Idler for the rubber track of a pool robot, two per robot, 120,000 a year. It runs wet, with sand, at up to 47 rpm. The track's pull and the robot's weight load it with 115 N.

Heights are from the track's inner edge, outward, along the axle.
- Track: 36 mm wide, its inner face 32 mm from the axle. Teeth 3.2 mm high run from 0 to 26 mm, at 9.5 mm pitch in the middle of its 3 mm thickness; they are 5.4 mm wide at the root and 3.4 mm at the tip. Studs 1.8 mm high stand from 31.5 to 34.5 mm.
- Fixed bearing sleeve: 34.3 mm across at 0, tapering to 33.7 mm at 27. Thrust faces, 40 mm across, at -0.3 and 27.3 mm.
- A round cap closes the outer end. It rests on the wheel at 36 mm; its skirt is 53.1 mm across, with three beads 54.2 mm across at 32.5 to 33.3 mm that must snap in.

The track must not walk off sideways.

Acetal suits this wheel: it runs wet on a plastic sleeve, resists wear and springs enough for a snap fit. It is injection moulded with a core, a cavity and two jaws.

Twenty-two teeth match the pitch: 2 pi x 33.5 / 22 = 9.57 mm. Beside them a smooth lane from 27 to 30.8 mm carries the track. It runs between the track's teeth and its studs, so the track is held both ways without flanges. Outside the lane the rim steps down 2 mm to clear the studs.

The hub is 27 mm long, with 0.3 mm to each thrust face. Its bore tapers like the sleeve, so the play is an even 0.4 mm, enough to pass fine sand. The load gives only 115 / (34 x 27) = 0.13 MPa.

A 3 mm web joins hub and rim near the middle of the hub. At the outer end a lip of 53.4 mm bore lets the cap's beads snap in behind it.

The part in FreeCAD (millimetres):

```python
"""Rear wheel."""

import math
import FreeCAD as App
import Part
from FreeCAD import Vector

WALL = 3
THIN = 2.5  # from the hub's outer end to the step inside the rim
DRAFT = 0.6
REAR_AXLE = (-150, 37)
TRACK_W = 36
TRACK_T = 3
TREAD_H = 2
COG_H = 3.2
GUIDE = (31.5, 34.5)
GUIDE_H = 1.8
REAR_R = REAR_AXLE[1] - TREAD_H - TRACK_T
REAR_COGS = 22
BUSH_D = 34
HUB_W = 27
WEB_Z = 14
SNAP_LIP = 5.3

Z_AXIS = Vector(0, 0, 1)


def turned(corners):
    """A section (r, z) revolved about the Z axis."""
    points = [Vector(r, 0, z) for r, z in corners]
    return Part.Face(Part.makePolygon(points + points[:1])).revolve(Vector(), Z_AXIS, 360)


def cog_outline(root, lane, z, inset=0):
    """Closed wire around a tooth at height z, moved inward by inset."""
    x1, x2 = root - 1, lane
    slope = (2.4 - 1.5) / (x2 - x1)
    side = inset * math.hypot(1, slope)
    y1 = 2.4 - slope * inset - side
    y2 = 1.5 + slope * inset - side
    x1, x2 = x1 + inset, x2 - inset
    points = [Vector(x1, -y1, z), Vector(x2, -y2, z), Vector(x2, y2, z), Vector(x1, y1, z)]
    return Part.makePolygon(points + points[:1])


def wheel(r, cogs, bore):
    """Rim with the track's teeth and its smooth lane, and web; bore: the rim's inner radius below the web."""
    root, lane, lip, step = r - COG_H - 0.2, r - 0.05, r - SNAP_LIP, GUIDE[0] - 0.7
    blank = turned([
        (bore + 0.2, 0),
        (root - 0.3, 0),
        (root, HUB_W),
        (lane, HUB_W),
        (lane - 0.05, step),
        (lane - GUIDE_H - 0.2, step),
        (lane - GUIDE_H - 0.3, TRACK_W),
        (lip + 0.4, TRACK_W),
        (lip, TRACK_W - 1),
        (lip, TRACK_W - 2),
        (lip + 0.6, TRACK_W - 3),
        (lip + 0.5, HUB_W + THIN),
        (root - 2.6, HUB_W + THIN),
        (root - 2.8, WEB_Z + WALL),
        (BUSH_D / 2 + 1, WEB_Z + WALL),
        (BUSH_D / 2 + 1, WEB_Z),
        (bore, WEB_Z),
    ])
    # the rim's seam lies under a tooth, so the faces between teeth stay whole
    blank = blank.rotated(Vector(), Z_AXIS, 0.3 * 360 / cogs)

    inset = HUB_W * math.tan(math.radians(DRAFT))
    cog = Part.makeLoft([cog_outline(root, lane, HUB_W), cog_outline(root, lane, 0, inset)], True, True)
    teeth = [cog.rotated(Vector(), Z_AXIS, (k + 0.5) * 360 / cogs) for k in range(cogs)]
    return blank.multiFuse(teeth).removeSplitter()


def wheel_hub():
    bore = BUSH_D / 2 + 0.2
    return turned([
        (bore + 0.65, 0),
        (bore + 3, 0),
        (bore + 3.2, WEB_Z + 1),
        (bore + 3, HUB_W),
        (bore - 0.15, HUB_W),
        (bore + 0.15, 0.5),
    ])


idler = wheel(REAR_R, REAR_COGS, REAR_R - 6.2).fuse(wheel_hub()).removeSplitter()

result = idler
Part.show(result)
```
